This lid closes the electronics tub of a robot mower, outdoors in rain; 20,000 a year. Datum: tub rim; x forward from the drive axle, y from the centre line.

- Tub, outside its 3.6 mm wall: x −116.5 to 419; 274 wide up to x 28, then 124 to 176.
- Round it: a groove 4.5 wide and 5 deep with 4 mm foam, to be squeezed by 1.5.
- Screw bosses, 4.2 mm: (−128, 55), (−113, 139), (39.5, 114), (163, 87.5), (318, 99.5), (430.5, 62), and mirrored.
- Handle: two screws at (−98, ±57), 13 up; 150 N upward or rearward. Its two leads, with plugs 4.9 across, come down at (−89.8, ±57).
- Touchscreen 67.2 × 105.5, centred at x 10, glass 57 up; board 100 × 128 behind it, its back 48 up.
- Sensor board 98 × 152, centred at x 355, its back 3 up.
- Aerial 15 × 60, centred at (88, 26), its back 51 up; two 2.9 mm screws, 52 apart across the mower.
- Rocker switch: 20 mm hole at (88, −35). Vent: 12 mm hole.
- Flap: 3 mm pins at x 126, 77 up, inside walls at y ±70.5.
- Outer shell's opening: y ±79, x up to 184.

The lid has to seal a long, waisted rim, carry a screen well above it and pass the handle's pull to the tub. One moulding in PP-GF30 does all three. A tongue 2.5 mm deep enters the 5 mm groove and leaves 2.5 mm for the 4 mm foam, which gives the 1.5 mm squeeze.

The roof is 3 mm thick. Over the rear half rises a console of 166 × 142 mm, 61 mm above the rim, with 2.7 mm walls. The screen lies behind a bevelled window in its top, inside a low locating frame, and the boards hang from cored bosses.

The rear rim screws stand 30 mm from the handle's, so the 150 N has a short way into the tub. Ribs 2.2 mm thick stiffen the flat roof along and across. The hinge lugs stand on the console's front; their pin holes lie across the mould's opening, so a slide on each side forms them.

The part in CadQuery (millimetres):

```python
"""Lid. x and y are the brief's; z runs up from the lawn, with the tub's rim at 195."""

import math
import cadquery as cq

CASTOR_X = 390
FLAP_AXIS = (126, 272)
WALL, DRAFT, FINE = 3, 1, 0.6  # usual wall; degrees of draft on walls, and on ribs and pins
PILOT = {2.9: 2.3, 4.2: 3.4, 4.8: 3.9}  # cored holes for thread-forming screws
CLEAR = {2.9: 3.3, 4: 4.5, 4.2: 4.6, 4.8: 5.3}
PANEL_HOLE = 12
FLANGE_Z = 190
RIM_Z = 195
NECK_Y = 76
NECK_RIBS = (96, 150, 204, 250, 296, 344)
BOX_PLAN = [(-116.5, 120, 12), (-99, 137, 12), (28, 137, 6)]  # left halves of outlines at the rim: x, y, corner radius
NECK_PLAN = [(176, NECK_Y, 20), (196, 62, 20), (262, 62, 20), (290, 88, 20), (419, 88, 10)]
PLAN = [*BOX_PLAN, (BOX_PLAN[-1][0], NECK_Y, 0), *NECK_PLAN]
RIM_W, GROOVE_W = 7, 4.5
SEAL_H = 4
SEAL_SQUEEZE = 1.5
LID_SCREWS = [(-128, 55, 0), (-113, 139.3, -45), (39.5, 114, 180), (163, 87.5, -90), (318, 99.5, -90), (430.5, 62, 180)]  # x, y, direction to the wall
LID_T, DOME_Z, TOWER_Z = 2.7, 208, 256
TOWER = (-50, 116, -71, 71)  # it leaves 29 for the fingers in front of the handle
SCREEN_X, SCREEN, WINDOW = 10, (67.2, 105.5, 5), (56, 97)  # 4.3 inch touchscreen module
AERIAL_AT = (88, 26, 246)
AERIAL_PITCH = 52
HINGE_LUG_Y, HINGE_BOSS, FLAP_PIN = (64.1, 68.1), (7, 69.4), (3, 8)  # the boss's diameter and outer face
LEG_AT = (-98, 57)
LEAD_AHEAD = 8.2
PLUG_HOLE = 5.2
LEG_LEAD = (LEG_AT[0] + LEAD_AHEAD, LEG_AT[1])
ROCKER_AT = (88, -35, TOWER_Z)
ROCKER_HOLE = 20
VENT_AT = (228, 0)
DISPLAY_Z = 243
DISPLAY_SCREWS = [(x, y) for x in (-32, 56) for y in (-58, 0, 58)]
AERIAL_SCREWS = [(AERIAL_AT[0], AERIAL_AT[1] + way * AERIAL_PITCH / 2) for way in (1, -1)]
SENSOR_Z = 198
SENSOR_SCREWS = [(x, y) for x in (312, 398) for y in (-48, 48)]


def slope(degrees):
    return math.tan(math.radians(degrees))


def both_sides(half):
    """A whole outline from its left half."""
    return [*half, *[(x, -y, *r) for x, y, *r in reversed(half) if y]]


def mirrored(points):
    return [(x, side * y, *rest) for x, y, *rest in points for side in (1, -1)]


def oblong(x0, x1, y0, y1, r=0):
    return [(x0, y0, r), (x1, y0, r), (x1, y1, r), (x0, y1, r)]


def around(x, y, length, width, r=0):
    return oblong(x - length / 2, x + length / 2, y - width / 2, y + width / 2, r)


def outline(corners, z=0, grow=0):
    """A closed wire at level z through corners (x, y, radius), moved outward by grow."""
    corners = [(cq.Vector(c[0], c[1], z), c[2] if len(c) > 2 else 0) for c in corners]
    if sum(a[0].cross(b[0]).z for a, b in zip(corners, corners[1:] + corners[:1])) < 0:
        corners.reverse()
    bends = []
    for (a, _), (p, r), (b, _) in zip(corners[-1:] + corners[:-1], corners, corners[1:] + corners[:1]):
        u, v = (p - a).normalized(), (b - p).normalized()
        turn = math.atan2(u.cross(v).z, u.dot(v))
        out = cq.Vector(u.y + v.y, -u.x - v.x, 0).normalized()
        p = p + out * (grow / math.cos(turn / 2))
        r = max(r + grow * math.copysign(1, turn), 0.4) if r else 0
        cut = r * abs(math.tan(turn / 2))
        bends.append((p - u * cut, p - out * math.copysign(r / math.cos(turn / 2) - r, turn), p + v * cut, r))
    edges = []
    for (start, middle, end, r), following in zip(bends, bends[1:] + bends[:1]):
        if r:
            edges.append(cq.Edge.makeThreePointArc(start, middle, end))
        if (following[0] - end).Length > 1e-6:
            edges.append(cq.Edge.makeLine(end, following[0]))
    return cq.Wire.assembleEdges(edges)


def drafted(corners, z0, z1, grow=0, draft=DRAFT):
    """A prism on the outline at z0 that narrows toward z1."""
    return cq.Solid.makeLoft([outline(corners, z0, grow), outline(corners, z1, grow - abs(z1 - z0) * slope(draft))], True)


def band(corners, z0, z1, inner, outer, draft=DRAFT):
    """A wall along the outline, between two offsets at z0, that thins toward z1."""
    return drafted(corners, z0, z1, outer, draft).cut(drafted(corners, z0, z1, inner, -draft))


def post(x, y, z0, z1, d, draft=FINE):
    """A round boss or core pin, d across at z0, that narrows toward z1."""
    base, way, length = cq.Vector(x, y, z0), cq.Vector(0, 0, math.copysign(1, z1 - z0)), abs(z1 - z0)
    if draft:
        return cq.Solid.makeCone(d / 2, d / 2 - length * slope(draft), length, base, way)
    return cq.Solid.makeCylinder(d / 2, length, base, way)


def rib(a, b, z0, z1, t, draft=FINE):
    """A straight rib from a to b, t thick at z0, that thins toward z1."""
    a, b = cq.Vector(*a), cq.Vector(*b)
    side = cq.Vector(a.y - b.y, b.x - a.x, 0).normalized() * (t / 2)
    return drafted([p.toTuple()[:2] for p in (a + side, a - side, b - side, b + side)], z0, z1, 0, draft)


def across(profile, y0, y1):
    """A side profile (x, z, radius) drawn out from y0 to y1."""
    wire = outline(profile).moved(cq.Location(cq.Plane.named("XZ", (0, y0, 0))))
    return cq.Solid.extrudeLinear(wire, [], cq.Vector(0, y1 - y0, 0))


def sideways(x, y, z, side=1):
    """A place whose z points to the left (1) or to the right (-1)."""
    return cq.Location(cq.Plane(origin=(x, side * y, z), xDir=(1, 0, 0), normal=(0, side, 0)))


def group(shapes):
    return cq.Workplane("XY").newObject(shapes)


def lid_lugs(z0, z1):
    lug = drafted([(-4.3, -4.3, 4), (6.5, -4.3, 0), (6.5, 4.3, 0), (-4.3, 4.3, 4)], z0, z1)
    return [lug.moved(cq.Location((x, y, 0), (0, 0, 1), math.copysign(1, y) * way)) for x, y, way in mirrored(LID_SCREWS)]


def lid_plain():
    """The lid as the two halves of its mould form it."""
    plan, ceiling = both_sides(PLAN), TOWER_Z - LID_T
    lid = (
        cq.Workplane(obj=drafted(plan, RIM_Z, RIM_Z + WALL, RIM_W))
        .union(group(lid_lugs(RIM_Z, RIM_Z + WALL)))
        .union(group([
            band(plan, RIM_Z, FLANGE_Z + SEAL_H - SEAL_SQUEEZE, 1, GROOVE_W - 1),
            drafted(plan, RIM_Z + WALL, DOME_Z, -0.4, 6),
            drafted(oblong(*TOWER, 8), DOME_Z, TOWER_Z),
        ]))
        .cut(group([
            drafted(plan, RIM_Z, DOME_Z - WALL, -WALL, 6),
            drafted(oblong(*TOWER, 8), DOME_Z - WALL, ceiling, -LID_T),
        ]))
    )

    within = drafted(plan, RIM_Z, DOME_Z - 1, -1.5, 6)  # ribs
    webs = [rib((x, -140), (x, 140), DOME_Z - WALL, RIM_Z + 1, 2.2) for x in (TOWER[0] - 5, *NECK_RIBS[1:5])]
    webs += [rib((CASTOR_X, -140), (CASTOR_X, 140), DOME_Z - WALL, SENSOR_Z + 2, 2.2)]
    webs += [rib((TOWER[1] + 1, y), (420, y), DOME_Z - WALL, SENSOR_Z + 2, 2.2) for y in (-36, 36)]
    webs += [rib((-118, y), (30, y), DOME_Z - WALL, RIM_Z + 2, 2.2) for y in (-104, 104)]
    lid = lid.union(group([web.intersect(within) for web in webs]))

    posts = [post(x, y, ceiling, DISPLAY_Z, 6.4) for x, y in DISPLAY_SCREWS]
    posts += [post(x, y, DOME_Z - WALL, SENSOR_Z, 6.4) for x, y in SENSOR_SCREWS]
    posts += [post(x, y, ceiling, AERIAL_AT[2], 6.4) for x, y in AERIAL_SCREWS]
    lid = lid.union(group(posts))
    lid = lid.union(group([band(around(SCREEN_X, 0, *SCREEN[:2]), ceiling, ceiling - 4, 0.3, 1.9)]))  # locates the screen

    holes = [
        drafted(around(SCREEN_X, 0, *WINDOW, 2), ceiling, TOWER_Z, 0, -20),
        post(*VENT_AT, DOME_Z - WALL, DOME_Z, PANEL_HOLE, 0),
        post(*ROCKER_AT, ceiling, ROCKER_HOLE, 0),
    ]
    holes += [post(x, y, DOME_Z - WALL, DOME_Z, PLUG_HOLE, 0) for x, y in mirrored([LEG_LEAD])]
    holes += [post(x, y, RIM_Z, RIM_Z + WALL, CLEAR[4.2], 0) for x, y, _ in mirrored(LID_SCREWS)]
    holes += [post(x, y, DOME_Z - WALL, DOME_Z, CLEAR[4.8], 0) for x, y in mirrored([LEG_AT])]
    holes += [post(x, y, DISPLAY_Z, ceiling, PILOT[2.9]) for x, y in DISPLAY_SCREWS]
    holes += [post(x, y, SENSOR_Z, DOME_Z - 1.5, PILOT[2.9]) for x, y in SENSOR_SCREWS]
    holes += [post(x, y, AERIAL_AT[2], ceiling, PILOT[2.9]) for x, y in AERIAL_SCREWS]
    return lid.cut(group(holes))


x, z = FLAP_AXIS
lug = [(x - 32, TOWER_Z), (x - 16, TOWER_Z), (x + 5.9, z - 0.3, 4), (x + 0.9, z + 5.8, 4)]
lid = lid_plain()
for side in (1, -1):
    place = sideways(x, 0, z, side)
    lid = (
        lid.union(group([across(lug, *(side * y for y in HINGE_LUG_Y))]))
        .union(group([post(0, 0, HINGE_LUG_Y[1], HINGE_BOSS[1], HINGE_BOSS[0]).moved(place)]))
        .cut(group([post(0, 0, HINGE_LUG_Y[0], HINGE_BOSS[1], FLAP_PIN[0], 0).moved(place)]))
    )

result = lid
```
